Four M6 screws, tightened to at most 6 Nm, hold our power module to its heat sink; at each we need a part that carries the clamp force past a ledge of glass-filled PBT, and that holds this ledge down on the copper baseplate even before a screw is fitted. Measured up from the heat sink, the baseplate fills 0 to 3 mm and the ledge 3 to 6 mm; the plate's hole is 7.8 mm wide and countersunk from below to 9 mm at 90°, the ledge ends 6.2 mm from the screw's axis, and the screw needs a 6.4 mm passage. The housing is lowered onto the plate from above while the underside is still open to tools, nothing may stand proud of that underside, the air is damp but not condensing, and the yearly need is 200,000.

A screw at 6 Nm clamps with about 6 / (0.2 x 0.006) = 5,000 N, under which PBT would creep, so steel has to carry it. At 200,000 a year the bush is cold headed from soft C10C, then pierced, grooved and nickel plated against damp.

The head stands 0.2 mm above the ledge, so the screw bears on metal. A 10.8 mm collar spreads the force over the copper round the 7.8 mm hole: 5,000 / 43.8 mm² = 114 MPa.

The ledge is moulded round the bush and fills an 8.2 mm waist, 1.1 mm high. The 9 mm head overlaps that plastic by 0.4 mm all round and holds it down. The waist is the weak spot: 5,000 / 20.6 mm² = 242 MPa is high for soft steel and needs a test.

Below the collar, the shank's wall is only 0.5 mm, thin enough to flare once the housing is on. The flare reaches 8.4 mm across in the countersink and ends 0.3 mm above the heat sink.

The model, in build123d:

```python
"""Bush. The waist is moulded into the ledge, the collar bears on the baseplate, and the end is flared into the countersink."""

import math
from build123d import *

BASE_T = 3
BORE = 6.4
SINK_D = 9
SINK_ANGLE = 90
LEDGE = 6
HEAD_D, BUSH_TOP, SHANK_D, BUSH_END = 9, LEDGE + 0.2, 7.4, 0.3
COLLAR_D, COLLAR_TOP = 10.8, BASE_T + 1.2  # spreads the screw's 5 kN over the copper
WAIST_D, WAIST_TOP = 8.2, COLLAR_TOP + 1.1  # the ledge fills this groove, so that the head holds it down
BUSH_COLLAR = [(SHANK_D / 2, BASE_T), (COLLAR_D / 2, BASE_T), (COLLAR_D / 2, COLLAR_TOP)]
BUSH_HEAD = BUSH_COLLAR + [(WAIST_D / 2, COLLAR_TOP), (WAIST_D / 2, WAIST_TOP), (HEAD_D / 2, WAIST_TOP), (HEAD_D / 2, BUSH_TOP)]

slope = math.tan(math.radians(SINK_ANGLE / 2))
throat = (SINK_D - SHANK_D) / 2 / slope
flare = (throat - BUSH_END) * slope
with BuildPart() as bush:
    with BuildSketch(Plane.XZ):
        Polygon((BORE / 2, BUSH_TOP), (BORE / 2, throat), (BORE / 2 + flare, BUSH_END), (SHANK_D / 2 + flare, BUSH_END),
                (SHANK_D / 2, throat), *BUSH_HEAD, align=None)
    revolve(axis=Axis.Z)

result = bush.part
```
